Each pole of a 48 V robot's supply needs a junction inside the sealed hull, where the battery feed splits to two motor inverters and smaller consumers: up to six cables of at most 50 mm², with as many as three lugs under one M8 screw. It carries 190 A lasting and 300 A for ten seconds, and stands on two insulators with M6 threads, 68 mm either side of its middle. The other pole's junction runs parallel, 50 mm away from centre to centre; 400 are needed a year, and vibration is constant.

Copper flat bar of 25 x 8 mm, sawn to 160 mm, is conductor and terminal block in one. At a screw hole 17 x 8 = 136 mm² remain, so 190 A makes 1.4 A/mm² and 300 A makes 2.2. The bar stays cool without any airflow.

The thickness comes from the thread, not from the current: 8 mm gives an M8 screw one diameter of engagement, so no nuts are needed underneath, where nobody could hold them. Four threads at 28 mm pitch take the six cables, with room for broad lugs side by side.

Plain 6.6 mm holes at ±68 mm take the insulators' screws. At 25 mm wide, the bar leaves 25 mm of air to its neighbour. Tinning keeps the contact faces from oxidising.

CAD program (CadQuery, mm):

```python
"""Busbar."""

import cadquery as cq

BUSBAR = (25, 160, 8)
BUSBAR_FEET = 68
BUSBAR_STUDS = (-42, -14, 14, 42)
SIDES = (-1, 1)
CLEAR = {3: 3.4, 4: 4.5, 5: 5.5, 6: 6.6, 8: 9, 10: 11, 12: 13.5, 16: 17.5}  # clearance holes

bar = (
    cq.Workplane("XY")
    .box(*BUSBAR, centered=(True, True, False))
    .faces(">Z")
    .workplane(origin=(0, 0, BUSBAR[2]))
    .pushPoints([(0, s * BUSBAR_FEET) for s in SIDES])
    .hole(CLEAR[6])
    .faces(">Z")
    .workplane(origin=(0, 0, BUSBAR[2]))
    .pushPoints([(0, y) for y in BUSBAR_STUDS])
    .hole(8)
)

result = bar
```
